Between a robot's base and its upper arm, the turret turns ±170° and carries the shoulder drive; 100 a year. From the turning axis at the base's underside (X rearward, Y up, Z across), it bolts to a reducer ring at Y 96 (142 across, twelve M5 on 132 from 15°), runs in a 150 mm seal at Y 160 to 167 and clears the base's top at Y 167. The arm's hub, 84 wide and 60 in radius, swings about X −59, Y 317, between a reducer ring (110 across, twelve M4 on 102) seated at Z 56 and a bearing carrier (110, six M4) at Z −56, with 217 N m; its motor, 60 square and 148 long, lies across at X −1, Y 215, its plate at Z 62. Past each end of its swing the arm meets a rubber rail on the turret, 80 × 12 on two M4 68 apart: one faces up at X 35, Y 254, the other forward and 27° above level at X −90, Y 256. 3 mm pins zero the two joints, into the base at X 80, Z −56 and, with the arm upright, into its hub from the −Z side at X −59, Y 366.5. Covers seal at Z ±74, a harness rises inside to the −Z side, and at ±171° a 20 mm stop sleeve at radius 117, Y 168 to 185, strikes with 25 kN.

The harness and motor need a hollow body, and it should be light, so I sand cast it in A356 round one core, heat treat it to T6 and mill it from both sides and below. The rails' four screw holes are drilled from above and from the front, between the ears.

Two ears stand 88 apart, 2 mm clear of the hub on each side. The saddle between them lies at Y 254, 3 mm below the hub's sweep. The motor fits under it, while an 80 mm frame would reach Y 255. Its window runs through both side walls, and its tail ends under the far cover.

The neck is 148 across with a 7 mm wall, slim enough to pass the seal, which runs on a machined 150 mm land above it.

The stop lug reaches radius 121 and is 16 wide. Alone and 17.5 high at the rim, it would see 25,000 × 14 / (17.5 × 16² / 6) = 469 MPa there, far too much, so a web spreads its root into the rim. A low web wouldn't be enough: with the section there 32 wide over 6.5 mm of its height and 16 over the other 11, it would see 25,000 × 14 / ((6.5 × 32³ + 11 × 16³) / (12 × 16)) = 260 MPa, while sand-cast A356-T6 yields near 165 and breaks near 230. So the lug's tip and the web's top both stand at Y 190, 22 above the rim's underside. The worst section then lies at radius 111, where the web grows wider than the lug, with 25,000 × 6 / (24 × 16² / 6) = 146 MPa. It remains the weakest place, to be proved by a crash trial and inspected after any hard stop.

CAD program (build123d, mm):

```python
"""Turret."""

import functools
import math
from bisect import bisect
from collections import namedtuple
from itertools import accumulate
from build123d import *

J2_XY = (-59, 317)
STOCK, CORE_R = 2, 2.5  # on the machined faces of castings; on the edges of their cores
LEAD_IN = 0.5  # chamfer on pilots and seats
EDGE_BREAK = 0.5  # chamfer on the cut edges that a hand meets
TRUNNION_PLAY = 0.6  # round a trunnion's flange: it centres on its bearing before its screws are tightened, so the two ears needn't be in line
ZERO_PIN_D = 3
PITCH = {3: 0.5, 4: 0.7, 5: 0.8, 6: 1.0, 10: 1.5}
Gear = namedtuple("Gear", "size ring ring_h body body_h pilot ring_pcd body_pcd ring_count body_count stagger screw shaft bore key shoulder tip grams")
GEAR1 = Gear(32, 142, 24, 115, 18, 85, 132, 100, 12, 16, 0.5, 5, 45, 36, 5, -25, -48.5, 4400)
GEAR2 = Gear(25, 110, 18, 90, 14, 60, 102, 77, 12, 16, 0, 4, 14, 0, 5, 23, 37.5, 2100)
GEAR3 = Gear(20, 90, 16, 75, 12, 50, 84, 62, 12, 16, 0, 3, 10, 0, 3, 20, 34.5, 1300)
GEAR4 = Gear(17, 80, 14, 64, 10, 45, 74, 54, 12, 16, 0, 3, 25, 19, 3, -20.5, -36, 800)
GEAR5 = Gear(14, 70, 12, 54, 9, 36, 64, 44, 8, 8, 0, 3, 6, 0, 2, 16, 24, 550)
Motor = namedtuple("Motor", "frame length cap flange pilot pcd count screw shaft reach key grams")
MOTOR_400 = Motor(60, 114, 24, 7, 50, 70, 4, 5, 14, 30, 5, 1600)
MOTOR_600 = MOTOR_400._replace(length=148, grams=2300)
MOTOR_100 = Motor(40, 95, 18, 5, 30, 46, 2, 4, 8, 25, 3, 640)
Bearing = namedtuple("Bearing", "bore outside width shoulder")
BEARING2 = Bearing(70, 90, 10, 85)
SEAL1 = (150, 170, 7)
Tooth = namedtuple("Tooth", "pitch cord depth groove tip back width flange rise hub set_screw")
HTD5 = Tooth(5, 0.57, 2.2, 1.6, 0.7, 1.6, 12, 1.5, 3, 9, (4, 5))
HTD3 = Tooth(3, 0.38, 1.2, 0.9, 0.45, 1.1, 6, 1.5, 2, 7, (3, 4))
Pulley = namedtuple("Pulley", "tooth teeth bore key hub")
PINION_400 = Pulley(HTD5, 24, MOTOR_400.shaft, MOTOR_400.key, 30)
PINION_100 = Pulley(HTD3, 24, MOTOR_100.shaft, MOTOR_100.key, 19)
PINION5 = PINION_100._replace(teeth=30)
WHEEL1 = Pulley(HTD5, 40, GEAR1.shaft, GEAR1.key, 60)
WHEEL2 = Pulley(HTD5, 24, GEAR2.shaft, GEAR2.key, 0)
WHEEL3 = Pulley(HTD5, 24, GEAR3.shaft, GEAR3.key, 0)
WHEEL4 = Pulley(HTD3, 40, GEAR4.shaft, GEAR4.key, 36)
WHEEL5 = Pulley(HTD3, 22, GEAR5.shaft, GEAR5.key, 0)
BELTS = {1: (PINION_400, WHEEL1, 375), 2: (PINION_400, WHEEL2, 355), 3: (PINION_400, WHEEL3, 440), 4: (PINION_100, WHEEL4, 210), 5: (PINION5, WHEEL5, 396)}
Plate = namedtuple("Plate", "length width corner slot_x slot_y screw rows")
PLATE_400 = Plate(62, 84, 8, 16, 36.5, 4, (1, 0, -1))
PLATE_TRAVEL = 3
MOTOR_ROOM, WINDOW_R = 1.5, 5.5  # a motor's window is milled with its pad, and leaves that room on its sides over the whole travel
Trunnion = namedtuple("Trunnion", "gear bearing flange bore count start ear_zero hub_zero")
TRUNNION2 = Trunnion(GEAR2, BEARING2, 6, 60, 6, 0, 270, 0)  # upper arm upright
RAIL, RAIL_STRIP, RAIL_SCREWS, RAIL_THREAD = (54, 12, 6), (80, 2), [(-34, 0), (34, 0)], 7  # rubber pad on a steel strip


def pitch_d(pulley):
    return pulley.teeth * pulley.tooth.pitch / math.pi


def centres(axis):
    """The distance between the two pulleys that a stock belt gives."""
    pinion, wheel, length = BELTS[axis]
    run = length - math.pi * (pitch_d(pinion) + pitch_d(wheel)) / 2
    return round((run + math.sqrt(run**2 - 2 * (pitch_d(wheel) - pitch_d(pinion)) ** 2)) / 4, 1)


def polar(radius, angle, centre=(0, 0)):
    return (centre[0] + radius * math.cos(math.radians(angle)), centre[1] + radius * math.sin(math.radians(angle)))


def circle_of(pcd, count, start=0, centre=(0, 0)):
    return [polar(pcd / 2, start + 360 * k / count, centre) for k in range(count)]


def corners(x, y, centre=(0, 0)):
    return [(centre[0] + i * x, centre[1] + j * y) for i, j in ((1, 1), (-1, 1), (-1, -1), (1, -1))]


def rounded_box(x0, x1, y0, y1, r):
    """The four corner circles of a rectangle."""
    return [(x1 - r, y1 - r, r), (x0 + r, y1 - r, r), (x0 + r, y0 + r, r), (x1 - r, y0 + r, r)]


def box_about(centre, length, width, r):
    return rounded_box(centre[0] - length / 2, centre[0] + length / 2, centre[1] - width / 2, centre[1] + width / 2, r)


def motor_window(motor, centre, upright=False):
    """The plate slides along X, or along Y if upright."""
    across = motor.frame + 2 * MOTOR_ROOM
    return box_about(centre, across + PLATE_TRAVEL * (not upright), across + PLATE_TRAVEL * upright, WINDOW_R)


def ring_spots(gear, centre=(0, 0)):
    return circle_of(gear.ring_pcd, gear.ring_count, gear.stagger * 360 / gear.ring_count, centre)


def trunnion_spots(trunnion, centre=(0, 0)):
    return circle_of(trunnion.gear.ring_pcd, trunnion.count, trunnion.start, centre)


def zero_spots(trunnion, angle, centre=(0, 0)):
    return [polar((trunnion.gear.ring_pcd - ZERO_PIN_D) / 2, angle, centre)]


def ledge(point, angle):
    """The seat of a buffer rail: X across the link, Z off the seat at that angle."""
    return Plane(origin=(*point, 0), x_dir=(0, 0, 1), z_dir=(*polar(1, angle), 0)).location


BASE_H = 167
DECK_TOP = 54
STOP_X = 117  # far enough out for the pin's sleeve to clear the cast corners of the turret's cheeks
J1_ZERO = (80, 56)
COVER_THREAD = 8
SEAT_EDGE = 0.5
SEAT_RIM = 9
SHOULDER_OUTLINE = [(*J2_XY, 62.5), (-215, 180, -144), (-9, 150, 61), (-190, 190, 243)]
SHOULDER_COVER_Y = 180
SHOULDER_SCREWS = [*(polar(58.5, a, J2_XY) for a in (45, 135, 225)), (30, 282), (48.5, 192), (-68.5, 205)]
J1_Z = DECK_TOP + GEAR1.body_h
NECK_SEAT, RING_RECESS = J1_Z + GEAR1.ring_h, 2
NECK_R, NECK_BORE_R, NECK_FLANGE_R, NECK_FLANGE_TOP, SEAL_LAND_Y, NECK_THREAD = 74, 67, 60, 113, 150, 13
RIM_R, RIM_LOW, RIM_TOP = 103, BASE_H + 1, 178
STOP_LUG_X = -STOP_X - 4  # the lug's tip reaches past the pin's axis
STOP_LUG, STOP_LUG_HALF = [(STOP_LUG_X, RIM_LOW - STOCK), (-70, RIM_LOW - STOCK), (-70, 201), (STOP_LUG_X, 190)], 8
STOP_WEB_X, STOP_WEB_HALF, STOP_WEB_TOP = STOP_LUG_X + 2, 22, 190  # spreads the lug's root into the rim at 45 degrees, as high as the lug's tip: a low web would let it break
TURRET_SKIRT = [(172, -99, 96, 70, 2.1), (186, -91, 86, 68, 2.3), (200, -79, 70, 66, 2.7), (228, -65, 60, 62, 3), (253, -53, 50, 56, 3.2)]
TURRET_POUCH = [(176, -86, 0, 46, 2.5), (200, -72, 0, 44, 2.5), (228, -58, 0, 38, 2.5), (244, -50, 0, 32, 2.5)]
SADDLE_Y, TURRET_WALL, EAR_IN, EAR_SEAT = 254, 6, 44, 74
SHOULDER_HALF = 42
J2_SEAT = SHOULDER_HALF + GEAR2.body_h
MOTOR_PAD, BAY_HALF = 62, 55  # turret and upper arm
J2_MOTOR = polar(centres(2), -60.5, J2_XY)
J2_PAD, J2_WINDOW = box_about(J2_MOTOR, PLATE_400.width + 2, PLATE_400.length + 4, 7), motor_window(MOTOR_600, J2_MOTOR, upright=True)
J2_VAULT, J2_WINDOW_FLOOR = box_about(J2_MOTOR, 52, 70, 4), BAY_HALF - 4  # the saddle is cored thinner over the motor
J2_PLATE_SCREWS = corners(PLATE_400.slot_y, PLATE_400.slot_x, J2_MOTOR)
TURRET_CABLE_WINDOW = rounded_box(-62, -20, 190, 240, 9)
J2_RAILS = [ledge((35, SADDLE_Y), 90), ledge(polar(69, 243, J2_XY), 153)]  # for the arm's back, and for its lug
FLIP = Rot(180, 0, 0)
ALONG_X = Rot(0, 90, 0)


def outline(circles, grow=0.0, z=0.0):
    """The closed line of arcs and tangents that runs anticlockwise round a chain of circles."""
    discs = [(Vector(x, y, z), r + grow) for x, y, r in circles]
    pairs = list(zip(discs, discs[1:] + discs[:1]))
    normals = [math.atan2((b - a).Y, (b - a).X) - math.acos((p - q) / (b - a).length) for (a, p), (b, q) in pairs]
    way, edges = lambda angle: Vector(math.cos(angle), math.sin(angle)), []
    for ((a, p), (b, q)), before, after in zip(pairs, normals[-1:] + normals, normals):
        sweep = (after - before) % math.tau if p > 0 else -((before - after) % math.tau)
        edges.append(Edge.make_three_point_arc(a + way(before) * p, a + way(before + sweep / 2) * p, a + way(after) * p))
        edges.append(Edge.make_line(a + way(after) * p, b + way(after) * q))
    return Wire(edges)


def prism(circles, z0, z1, grow=0.0):
    return Solid.extrude(Face(outline(circles, grow, z0)), (0, 0, z1 - z0))


def disc(d, z0, z1, centre=(0, 0)):
    return Solid.make_cylinder(d / 2, abs(z1 - z0), Plane(origin=(*centre, min(z0, z1))))


def slab(x=(-600, 600), y=(-600, 600), z=(-600, 600)):
    return Solid.make_box(x[1] - x[0], y[1] - y[0], z[1] - z[0], Plane(origin=(x[0], y[0], z[0])))


def turned(profile):
    return Solid.revolve(Face(Wire.make_polygon([(r, 0, z) for r, z in profile])), 360, Axis.Z)


def eased(core):
    """A core with its edges rounded, which leaves fillets in the casting."""
    return core.solid().fillet(CORE_R, core.edges())


def both_sides(shape):
    return [shape, shape.mirror(Plane.XY)]


def cheek(circles, half):
    """The crowned block under two covers, with draft from the parting line."""
    side = Solid.make_loft([outline(circles, SEAT_EDGE + 0.04 * half * rise, half * t) for t, rise in ((0, 1), (0.5, 0.62), (1, 0))])
    return side.fuse(side.mirror(Plane.XY))


def section(x, y0, y1, half_width, n, slope=0.0):
    """The outline across X at x. n: 2 an ellipse, 3 full, 6 nearly square. Both halves lean in from the parting line by slope."""
    y, half, lean, edges = (y0 + y1) / 2, (y1 - y0) / 2, slope * half_width, []
    for high in (half_width, -half_width):
        turns = [k * math.pi / 400 for k in range(401)]
        rise = [abs(math.sin(t)) ** (2 / n) if 0 < k < 400 else 0 for k, t in enumerate(turns)]
        fine = [Vector(x, y + (half - lean * r) * math.copysign(abs(math.cos(t)) ** (2 / n), math.cos(t)), high * r) for t, r in zip(turns, rise)]
        run = [0, *accumulate((b - a).length for a, b in zip(fine, fine[1:]))]
        spots = [(bisect(run, s := run[-1] * k / 12) - 1, s) for k in range(1, 12)]
        points = [fine[0], *(fine[i] + (fine[i + 1] - fine[i]) * ((s - run[i]) / (run[i + 1] - run[i])) for i, s in spots), fine[-1]]
        ways = [Vector(0, -lean, way * high).normalized() * (run[-1] / 12) for way in (1, -1)]
        edges.append(Edge.make_spline(points, ways, parameters=list(range(13)), scale=False))
    return Wire(edges)


def rounded(row, depth, how):
    """Rows that close an end over depth: a "barrel" about Z, or "flat" with an edge of that radius."""
    x, y0, y1, half_width, n = row
    y, rows = (y0 + y1) / 2, []
    for f in (0.12, 0.2, 0.3, 0.4, 0.5, 0.6, 0.7, 0.8, 0.87, 0.93, 0.97, 0.99, 1):
        fy, fz, edge = (f, 1 - (1 - f) ** 4 * 1.3, 0) if how == "barrel" else (1, 1, abs(depth) * (1 - f))
        rows.append((x + depth * (1 - math.sqrt(1 - f * f)), y + (y0 - y) * fy + edge, y + (y1 - y) * fy - edge, half_width * fz - edge, n))
    return rows


def even(rows):
    """Rows at even steps, on curves that pass through the given ones and never overshoot them."""
    steps = [math.hypot(b[0] - a[0], max(abs(v - u) for u, v in zip(a[1:4], b[1:4]))) for a, b in zip(rows, rows[1:])]
    rates = [[(v - u) / h for u, v in zip(a, b)] for a, b, h in zip(rows, rows[1:], steps)]
    slopes = [rates[0], *([2 * p * q / (p + q) if p * q > 0 else 0 for p, q in zip(a, b)] for a, b in zip(rates, rates[1:])), rates[-1]]
    out, count = [], min(max(round(sum(steps) / 9), 14), 30)
    for i in range(count):
        s, k = i * sum(steps) / (count - 1), 0
        while k < len(steps) - 1 and s > steps[k]:
            s, k = s - steps[k], k + 1
        t, h = s / steps[k], steps[k]
        out.append([(1 + 2 * t) * (1 - t) ** 2 * a + t * (1 - t) ** 2 * h * p + t * t * (3 - 2 * t) * b + t * t * (t - 1) * h * q for a, b, p, q in zip(rows[k], rows[k + 1], slopes[k], slopes[k + 1])])
    return out


def body(rows, wall=0.0, start=None, end=None, draft=1.2, at=Plane.XY):
    """A smooth solid along X through rows; with wall, the room inside it. start, end: (depth, how) closes that end."""
    rows = [(x, y0 + wall, y1 - wall, half_width - wall, n) for x, y0, y1, half_width, n in rows]
    for way, how in ((1, start), (-1, end)):
        first, rest = (rows[0], rows[1:]) if way > 0 else (rows[-1], rows[-2::-1])
        first = (first[0] + way * (wall if how else -bool(wall)), *first[1:])
        rows = ((rounded(first, way * (how[0] - wall), how[1]) if how else [first]) + rest)[::way]
    return Solid.make_loft([at * section(*row, math.tan(math.radians(draft))) for row in even(rows)])


def holes(spots, d, top, depth, at=Location()):
    """Plain holes from the level top downward."""
    return [disc(d, top - depth, top, spot).moved(at) for spot in spots]


def tapped(spots, d, top, depth, at=Location()):
    """Blind tapped holes from the level top downward; the drill goes three pitches deeper."""
    core, floor = (d - PITCH[d]) / 2, top - depth - 3 * PITCH[d]
    hole = turned([(0, top), (d / 2, top), (d / 2, top - depth), (core, top - depth), (core, floor), (0, floor)])
    return [hole.moved(at * Pos(*spot)) for spot in spots]


def seat(d, top, floor, centre=(0, 0), at=Location()):
    """A round seat with a lead-in."""
    r = d / 2
    return turned([(0, top + 1), (r + LEAD_IN, top + 1), (r + LEAD_IN, top), (r, top - LEAD_IN), (r, floor), (0, floor)]).moved(at * Pos(*centre))


def far(spots):
    """The same places, seen from the far side."""
    return [(x, -y, *rest) for x, y, *rest in spots]


def rim_at(part, axis, level):
    """The outer edges of the flat faces that lie across an axis at a level."""
    return ShapeList(edge for face in part.faces().filter_by(axis).filter_by_position(axis, level - 0.01, level + 0.01) for edge in face.outer_wire().edges())


def ear_cuts(trunnion, centre, face, ring_seat, inside, cover_screws):
    """A fork's two ears: the reducer's seat in the near one, the trunnion's and the zero pin's in the far one, and the covers' screws."""
    gear, (far_centre,), depth = trunnion.gear, far([centre]), ring_seat - inside + 0.1
    bores = [seat(gear.ring, face, ring_seat, centre), seat(gear.ring + TRUNNION_PLAY, face, ring_seat, far_centre, FLIP), disc(gear.body + 1, -ring_seat - 1, ring_seat + 1, centre)]
    bores += holes(zero_spots(trunnion, trunnion.ear_zero, far_centre), ZERO_PIN_D, ring_seat, depth, FLIP)
    threads = holes(ring_spots(gear, centre), gear.screw, ring_seat, depth) + holes(trunnion_spots(trunnion, far_centre), gear.screw, ring_seat, depth, FLIP)
    return bores + threads + tapped(cover_screws, 3, face, COVER_THREAD) + tapped(far(cover_screws), 3, face, COVER_THREAD, FLIP)


def with_ledge(gap, at):
    """The gap of a fork, with a flat seat for a buffer rail left standing in it."""
    edge, half = RAIL[1] / 2, RAIL_STRIP[0] / 2 + 1
    return gap - slab(y=(-20, edge), z=(-16, 0)).moved(at) + slab(x=(-half, half), y=(-edge - 4, edge + 1), z=(0, 20)).moved(at)


def drafted(points, half):
    """A lug's side view, drawn out to both sides with draft."""
    with BuildPart() as lug:
        with BuildSketch():
            Polygon(*points, align=None)
        extrude(amount=half, both=True, taper=2)
    return lug.part


UP_THE_TURRET = Plane(origin=(0, 0, 0), x_dir=(0, 1, 0), z_dir=(0, 0, 1))
UNDERSIDE = Rot(90, 0, 0)  # Z points down the J1 axis
POCKET_Y = SHOULDER_COVER_Y + 3


@functools.cache
def turret_skin():
    """Neck, rim, stop lug and skirt, and the block that the two ears are cut from."""
    foot, land = NECK_SEAT - RING_RECESS - STOCK, SEAL1[0] / 2 + STOCK
    web = [Wire.make_polygon([(x, y, z) for x, y in ((STOP_WEB_X + z, low), (-80, low), (-80, top), (STOP_WEB_X + z, top))]) for z, low, top in ((0, RIM_LOW - STOCK + 0.1, STOP_WEB_TOP), (STOP_WEB_HALF, RIM_LOW - 1.2, STOP_WEB_TOP - 1.2))]
    with BuildPart() as skin:
        with BuildSketch():
            Polygon((0, foot), (NECK_R, foot), (NECK_R, SEAL_LAND_Y), (land, SEAL_LAND_Y + 3), (land, RIM_LOW - 2 * STOCK), (RIM_R, RIM_LOW - 1.5), (RIM_R, RIM_TOP - 4), (RIM_R - 2, RIM_TOP - 2), (NECK_R - 4, RIM_TOP), (0, RIM_TOP), align=None)
        revolve(axis=Axis.Y)
        add(cheek(SHOULDER_OUTLINE, EAR_SEAT + STOCK) & slab(y=(RIM_LOW + 3, 600)))
        add(drafted(STOP_LUG, STOP_LUG_HALF))
        add(both_sides(Solid.make_loft(web, ruled=True)))
        add(body(TURRET_SKIRT, end=(6, "flat"), at=UP_THE_TURRET))
    return skin.part


@functools.cache
def turret_gap():
    return with_ledge(prism(rounded_box(-EAR_IN, EAR_IN, SADDLE_Y, 500, 3), -200, 200).moved(ALONG_X), J2_RAILS[1])


@functools.cache
def turret_room():
    """Neck bore, motor bay and the pockets under both covers"""
    out, foot = EAR_SEAT + 3 * STOCK, NECK_SEAT - RING_RECESS - 3 * STOCK
    pockets = [eased(prism(SHOULDER_OUTLINE, floor + STOCK, out + CORE_R + step, -SEAT_RIM - step) & slab(y=(low, 600))) for floor, low, step in ((MOTOR_PAD, POCKET_Y, 0), (J2_SEAT, SADDLE_Y, 0.5))]
    with BuildPart() as room:
        with BuildSketch():
            Polygon((0, foot), (NECK_FLANGE_R, foot), (NECK_FLANGE_R, NECK_FLANGE_TOP), (NECK_BORE_R, NECK_FLANGE_TOP + 7), (NECK_BORE_R, RIM_TOP - 10), (BAY_HALF + 4, RIM_TOP - 7), (BAY_HALF + 4, RIM_TOP), (0, RIM_TOP), align=None)
        revolve(axis=Axis.Y)
        add(eased(prism(SHOULDER_OUTLINE, -BAY_HALF, BAY_HALF, 2 - TURRET_WALL) & slab(y=(RIM_TOP - 1, SADDLE_Y - TURRET_WALL))))
        add(body(TURRET_POUCH, draft=0, at=UP_THE_TURRET))
        add(both_sides(pockets[0] + pockets[1]))
        add([disc(GEAR2.body + 1 - 2 * STOCK, -out, out, J2_XY), prism(J2_WINDOW, -out, out, -STOCK), eased(prism(J2_VAULT, 1 - BAY_HALF, BAY_HALF - 1)), prism(TURRET_CABLE_WINDOW, -out, 0)])
    return room.part


foot = NECK_SEAT - RING_RECESS
with BuildPart() as turret:
    add(turret_skin())
    add(turret_gap(), mode=Mode.SUBTRACT)
    add(turret_room(), mode=Mode.SUBTRACT)
    add([*both_sides(slab(y=(RIM_TOP + 1, 600), z=(EAR_SEAT, 200))), slab(y=(0, foot))], mode=Mode.SUBTRACT)  # faced: cover seats, neck
    add((disc(300, -RIM_LOW, -SEAL_LAND_Y) - disc(SEAL1[0], -RIM_LOW, -SEAL_LAND_Y)).moved(UNDERSIDE), mode=Mode.SUBTRACT)  # seal land, underside of the rim
    chamfer(rim_at(turret, Axis.Y, RIM_LOW), EDGE_BREAK)
    add([seat(GEAR1.ring, -foot, -NECK_SEAT, at=UNDERSIDE), *tapped(ring_spots(GEAR1), GEAR1.screw, -NECK_SEAT, NECK_THREAD, UNDERSIDE)], mode=Mode.SUBTRACT)
    add([prism(J2_PAD, MOTOR_PAD, EAR_SEAT + 1), *holes(J2_PLATE_SCREWS, PLATE_400.screw, MOTOR_PAD, MOTOR_PAD - BAY_HALF + 1)], mode=Mode.SUBTRACT)
    add(both_sides(prism(J2_WINDOW, J2_WINDOW_FLOOR, EAR_SEAT + 1)), mode=Mode.SUBTRACT)
    add(ear_cuts(TRUNNION2, J2_XY, EAR_SEAT, J2_SEAT, EAR_IN, SHOULDER_SCREWS), mode=Mode.SUBTRACT)
    add(holes(RAIL_SCREWS, 4, 0, TURRET_WALL, J2_RAILS[0]) + tapped(RAIL_SCREWS, 4, 0, RAIL_THREAD, J2_RAILS[1]), mode=Mode.SUBTRACT)
    add(holes(far([J1_ZERO]), ZERO_PIN_D, -RIM_LOW, RIM_TOP - RIM_LOW, UNDERSIDE), mode=Mode.SUBTRACT)

result = turret.part
```
